The rear end of a horizontal actuator is open: a tube, 52 outside and 43 inside, with a motor in it. Close it. Count rearward from the rim of the motor's end shield. The shield has a spigot 35.96 across and 1 high, with two M3 threads opposite each other on a 27 circle. The tube ends at 7.

On the shield stands an encoder board 34 across, its top at 7.6, with a 3.2 hole over each of the two threads, and the motor's lead bends over it up to 15.2. That lead and the encoder cable leave sideways through rubber sleeves, each in a 5.2 hole, about 24 degrees apart. Seen from behind, the lead is clockwise of the encoder cable, and one of the threads is 60 degrees clockwise of that cable. The sleeves need a long hold, since the cables are tugged when the drives are serviced. Dust must stay off the board. The tube is not to be relied on for length. It's 120 a year.

I turn this cap from 6061 bar as a cup with a thick rim. The cavity is 36 across and 16 deep, which clears the board by 1 all round and the bent lead by 0.8. A 3 mm wall closes the end.

The cup's edge sits on the shield's rim, and its bore slips over the spigot, so the motor locates the cap. Outside, the first 7.2 mm is 42.9 across and goes into the tube. Then it steps out to 52, flush with the tube but 0.2 short of touching its end, so a tube that is slightly long doesn't hold the cap off its seat.

That step makes the rim 8 thick, a good grip for the cable sleeves. The two 5.2 holes are staggered along the axis, at 11.3 and 13, which leaves more metal between them, about 2.5. With the front hole at 10.3 they would be further apart, but it would leave only 0.5 to the step, and the chamfer on the step's edge would thin that to nothing at the outside. At 11.3 it leaves 1.5 at the step, and 1 behind the chamfer. Two long countersunk M3 screws reach through to the shield. A 2.5 chamfer breaks the rear edge.

The model, in FreeCAD:

```python
"""Tube cap. z runs rearward from the motor's front face; the rim of the end shield is at z = 88 (CAP_START)."""

import math
import FreeCAD as App
import Part
from FreeCAD import Vector

UP = Vector(0, 0, 1)
BUSH_START = 7
SLEEVE_LAND = 20
TUBE_D = 52
BUMPER_T = 5
PISTON_T = 8
NUT_L = 31
REACH_STROKE = 150
THRUST_L = 18
RETAINER_T = 6
REACH_HOME = BUSH_START + SLEEVE_LAND + BUMPER_T + REACH_STROKE
HOME_TO_THRUST = PISTON_T + NUT_L + BUMPER_T + RETAINER_T + THRUST_L
REACH_THRUST = REACH_HOME + HOME_TO_THRUST
REACH_LANTERN_L = 29
REACH_TUBE_END = 374
MOTOR_D = 43
MOTOR_L = 85
STATOR_D = 36
RING_T = 3
SHIELD_END = 89
SHIELD_PCD = 27
CAP_START = MOTOR_L + RING_T
TUBE_CAP_END = 107
OUTLETS, OUTLET_D = ((101, -24), (99.3, 0)), 5.2  # station and angle of a reach motor's lead and encoder cable
LEAD_IN = 0.5


def polar(radius, angle, z=0):
    return Vector(radius * math.cos(math.radians(angle)), radius * math.sin(math.radians(angle)), z)


CAP_SPOTS = [polar(SHIELD_PCD / 2, a, SHIELD_END) for a in (120, 300)]


def turned(corners):
    """A round piece along z from corners (r, z)."""
    points = [Vector(r, 0, z) for r, z in corners]
    profile = Part.Face(Part.makePolygon(points + points[:1]))
    return profile.revolve(Vector(0, 0, 0), UP, 360)


def clear(m, wide, grip, places):
    """Clearance holes up to grip above the tapped face, with the countersink of the heads."""
    rim = 1.12 * m
    depth = rim - wide / 2
    tools = []
    for place in places:
        tools.append(Part.makeCylinder(wide / 2, grip, place, UP))
        tools.append(Part.makeCone(wide / 2, rim, depth, place + UP * (grip - depth), UP))
    return tools


shoulder = REACH_TUBE_END - REACH_THRUST - REACH_LANTERN_L + 0.2
spigot_r, tube_r, bore_r = (MOTOR_D - 0.1) / 2, TUBE_D / 2, STATOR_D / 2
cap = turned([
    (spigot_r - LEAD_IN, CAP_START),
    (spigot_r, CAP_START + LEAD_IN),
    (spigot_r, shoulder),
    (tube_r - LEAD_IN, shoulder),
    (tube_r, shoulder + LEAD_IN),
    (tube_r, TUBE_CAP_END - 2.5),
    (tube_r - 2.5, TUBE_CAP_END),
    (0, TUBE_CAP_END),
    (0, TUBE_CAP_END - 3),
    (bore_r, TUBE_CAP_END - 3),
    (bore_r, CAP_START + LEAD_IN),
    (bore_r + LEAD_IN, CAP_START),
])

# Tube cap screws, M3 countersunk
for tool in clear(3, 3.4, TUBE_CAP_END - SHIELD_END, CAP_SPOTS):
    cap = cap.cut(tool)

for station, angle in OUTLETS:
    cap = cap.cut(Part.makeCylinder(OUTLET_D / 2, 10, polar(tube_r - 9, angle, station), polar(1, angle)))

result = cap.removeSplitter()
Part.show(result)
```
